The basket of a scaffold lift hangs from behind, so its floor sticks out like a shelf. Two arms carry that shelf, and each lines up with a 40 mm wide upright post at the back.

Each arm runs between a front and a rear floor rail, 320 mm apart face to face. Both rails are 20 mm high, and the floor sheet lies on top of rails and arms alike. Under the arm, from 108 mm behind its front end to the rear, a tube is welded on as a stiffener: 25 mm high, 40 mm wide, 2 mm wall.

Each arm takes half of the 100 kg load. In an emergency stop that becomes 1.4 kN, spread along it, and it is held only at the rear. The rails, posts and stiffeners are aluminium. The basket lives outdoors and has to stay light. Quantity is 200 a year.

Height and length are given: 20 mm to lie flush with the rails, 320 mm to fit between them. What I can choose is width and wall. I take 40 x 20 x 2 mm rectangular tube in 6061-T6, as wide as the post and the stiffener, so that the side walls of all three line up and the welds run straight.

At the rear the moment is 1,400 x 160 = 224 Nm. The arm alone, with 1,440 mm³, would see 156 MPa, too much beside a weld. Together with the stiffener the section at its top edge has about 4,500 mm³, and the stress falls to 50 MPa. In front of the stiffener only the first 108 mm of load is left, some 26 Nm or 18 MPa, so the arm can run on alone there.

It is a plain length with square ends, sawn to size. Nothing needs to be drilled.

The model, in build123d:

```python
"""Floor arm."""

import math
from build123d import *

BASKET_W = 370
FRONT_RAIL = (20, 20, 2)
BACK_RAIL = (30, 20, 2)
ARM_TUBE = (40, 20, 2)
CROSS_L = BASKET_W - FRONT_RAIL[0] - BACK_RAIL[0]


def stock(section, length, start=0, end=0):
    """A length of bar (w, h) or tube (w, h, wall[, radius]) along z, mitred by start and end."""
    w, h, wall, radius = (*section, 0, 0)[:4]
    spare = 2 * w if start or end else 0
    with BuildSketch(Plane.XY.offset(-spare)) as profile:
        RectangleRounded(w, h, radius) if radius else Rectangle(w, h)
        if radius > wall:
            RectangleRounded(w - 2 * wall, h - 2 * wall, radius - wall, mode=Mode.SUBTRACT)
        elif wall:
            Rectangle(w - 2 * wall, h - 2 * wall, mode=Mode.SUBTRACT)
    extrude(profile.sketch, amount=length + 2 * spare)
    if spare:
        split(bisect_by=Plane((0, 0, 0), z_dir=(-math.tan(math.radians(start)), 0, 1)), keep=Keep.TOP)
        split(bisect_by=Plane((0, 0, length), z_dir=(-math.tan(math.radians(end)), 0, 1)), keep=Keep.BOTTOM)


section = ARM_TUBE
length = CROSS_L
start = 0
end = 0

with BuildPart() as piece:
    stock(section, length, start, end)

result = piece.part
```
